We need the upright that forms each side of a turnstile's column, 1,000 a year. The column is 520 mm wide and 135 mm deep, with 436 mm between its two uprights. Measured from the floor, a 5 mm base plate closes the foot and the head's side shell sits on top at 757 mm. A 3 mm door frame fits between the uprights, 30 to 33 mm behind the column's front face, and a rear sheet joins them at the back. The pair carries 400 N applied along the lane 862 mm up. Cables laid on the floor must be able to enter from the side, under a small cover held by one M4 screw 9 mm above the floor. Floors are washed, and the outside is on show.

Washing and a visible face point to 304 stainless. I use 1.5 mm sheet, laser cut and folded, which needs no tooling of its own.

The section is a lipped channel, 42 mm wide and 135 mm deep. Both lips are 33 mm, so the front one ends flush with the back of the door frame. Without it, the frame's edges would have nothing to be welded to. The rear lip gives the base and rear sheet the same kind of seam. Between the lips, 69 mm stays open for cables and hands.

The pair sees 400 × 0.862 = 345 N m at the floor, which the welded base and rear sheet share.

Near the foot, a 5.4 mm hole takes a clinch nut for the cover. A 12 × 8 mm cable slot lies 15 mm to each side of it. The slots start 5 mm up, level with the top of the base.

CAD program (OpenSCAD, mm):

```openscad
// Post.

$fn = 96;

COLUMN = 135;
HEAD = 300;
SHEET = 1.5;
POST = 42;
FASCIA = 20;
RIM_Z = 942;
NECK_Z = RIM_Z - FASCIA - (HEAD - COLUMN);
FRAME = 3;
FRAME_Y = 30;
COVER_Z = 9;

lip = FRAME_Y + FRAME;
eps = 0.01;

module rounded_rect(size, r) {
    offset(r = r)
        square([size[0] - 2 * r, size[1] - 2 * r], center = true);
}

module post() {
    translate([-POST / 2, 0, 0])
        linear_extrude(NECK_Z)
            difference() {
                rounded_rect([POST, COLUMN], 2 * SHEET);
                rounded_rect([POST - 2 * SHEET, COLUMN - 2 * SHEET], SHEET);
            }
}

module opening() {
    translate([-POST - SHEET, -COLUMN / 2 + lip, -eps])
        cube([2 * SHEET + eps, COLUMN - 2 * lip, NECK_Z + 2 * eps]);
}

// Cuts a profile, drawn in y and z, through the sheet at x = 0
module through_sheet() {
    translate([-SHEET - eps, 0, 0])
        rotate([90, 0, 90])
            linear_extrude(SHEET + 2 * eps)
                children();
}

module hole() {
    through_sheet()
        translate([0, COVER_Z])
            circle(d = 5.4);
}

module slot(length, d) {
    hull()
        for (x = [-1, 1] * (length - d) / 2)
            translate([x, 0])
                circle(d = d);
}

module entries() {
    through_sheet()
        for (y = [-15, 15])
            translate([y, COVER_Z])
                slot(12, 8);  // entries for cables laid on the floor
}

difference() {
    post();
    opening();
    hole();
    entries();
}
```
